Design a horizontal brace that stops the posts of a cleaning rig's turning frame from leaning. It starts at the middle of a 40 mm wide vertical post face and ends on another vertical face, square to the first, 110 mm away in each horizontal direction; the second face is 40 mm high, and both are level with the brace. When the rig is laid on its wheels, the brace carries about 1 kN along its length. We build 40 rigs a year with two braces each, for outdoor use.

Equal runs of 110 mm put the brace at 45°, 156 mm long on its centre line, with a 45° mitre at each end. A plain saw cuts both.

The mitre widens the foot, and that decides the section. A 40 mm wide tube would need 57 mm of a face that is only 40 mm wide. At 25 mm wide the foot measures 35 mm, which leaves about 2 mm each side for the weld. The height stays at 40 mm, to use the full height of the second face.

The stock is 25 × 40 mm box tube with 3 mm walls in 6061-T6. Its 354 mm² carries 1 kN at 3 MPa, so the wall is chosen for easy welding and not for strength.

The model, in CadQuery:

```python
"""Tripod header: the brace, drawn on end. Its centre line runs up z from the middle of the post's face, and y is vertical in the rig."""

import math
import cadquery as cq

WALL = 3
TUBE = 40
POST_R = 170

HEADER_RUN = POST_R - 1.5 * TUBE
w, h, r = 25, TUBE, 2
length = HEADER_RUN * math.sqrt(2)

# Box section, long enough to be mitred at both ends
piece = (
    cq.Workplane("XY", origin=(0, 0, -w))
    .rect(w, h)
    .extrude(length + 2 * w)
    .edges("|Z")
    .fillet(r)
)
bore = (
    cq.Workplane("XY", origin=(0, 0, -w))
    .rect(w - 2 * WALL, h - 2 * WALL)
    .extrude(length + 2 * w)
)

# Both ends are cut at 45 degrees, with the long side at -x
mitres = (
    cq.Workplane("XZ")
    .polyline([(-w, -w), (w, w), (w, length - w), (-w, length + w)])
    .close()
    .extrude(h, both=True)
)

result = piece.cut(bore).intersect(mitres)
```
